Two lugs hang a kiss-cut tool in its holder and turn it; this is one of them, and 600 are made a year. The datum is the tool's axis at the top of the holder's seat ring: the tool's 40 mm body has a slot 8 mm wide with its floor 16 mm from the axis, from 14 below to 23 above, and an M3 thread in the floor at 14.5. The body slides into a 40 mm bore whose slots are 8.2 mm wide; the lug rests on the seat ring outside a 48 mm thread, a clamping ring comes down on it at height 2.5, the tips of both lugs measure 50 mm across, and together they pass 2.85 N m.

Operators plug this tool in and out all day, so the lug should wear well and be replaceable. I mill it from 303 flat bar as a separate piece.

A flat foot 3.5 mm thick and 24.5 mm long lies on the slot's floor and keeps the nose from tipping. Its face lies 19.5 mm from the axis and its corners 19.9 mm, so it passes the 40 mm bore with 0.1 mm to spare. The nose stands out to 25 mm and is 2.5 mm high, as the rings ask. It overlaps the seat ring by only about 1 mm, enough for a light tool.

The width is 7.9 mm: 0.1 less than the tool's slot and 0.3 less than the holder's. Each flank takes 2.85 / (2 x 0.022) = 65 N. Chamfers of 0.6 mm under the nose help it find the slot. One countersunk M3 screw above the rings holds the lug, with its head sunk.

The model, in CadQuery:

```python
"""Kiss lug. Origin on the slot's floor, 16 mm out from the tool's axis and level with the seat ring's top; +X points outward, +Z up."""

import cadquery as cq

CLEARANCE = {2.5: 2.9, 3: 3.4, 4: 4.5, 5: 5.3}
LUG_W, LUG_H, LUG_SPAN = 8, 2.5, 50
LUG_LEAD = 0.6
LUG_FLOOR_R, LUG_T, LUG_Z0, LUG_Z1, LUG_SCREW_Z = 16, 3.5, -6, 18.5, 14.5
LUG_PLAY = 0.1  # a lug is this much narrower than its milled slot, and seats on the floor


def countersink(body, mouth, d):
    """A hole for an ISO 10642 screw, into a face that looks outward."""
    tool_plane = cq.Workplane("YZ", origin=mouth)
    return body.copyWorkplane(tool_plane).cskHole(CLEARANCE[d], 2.24 * d, 90)


width = LUG_W - LUG_PLAY
nose = (
    cq.Workplane("XY")
    .box(LUG_SPAN / 2 - LUG_FLOOR_R, width, LUG_H, centered=(False, True, False))
    .edges("|X and <Z")
    .chamfer(LUG_LEAD)
)
bar = (
    cq.Workplane("XY", origin=(0, 0, LUG_Z0))
    .box(LUG_T, width, LUG_Z1 - LUG_Z0, centered=(False, True, False))
    .union(nose)
)

result = countersink(bar, (LUG_T, 0, LUG_SCREW_Z), 3)
```
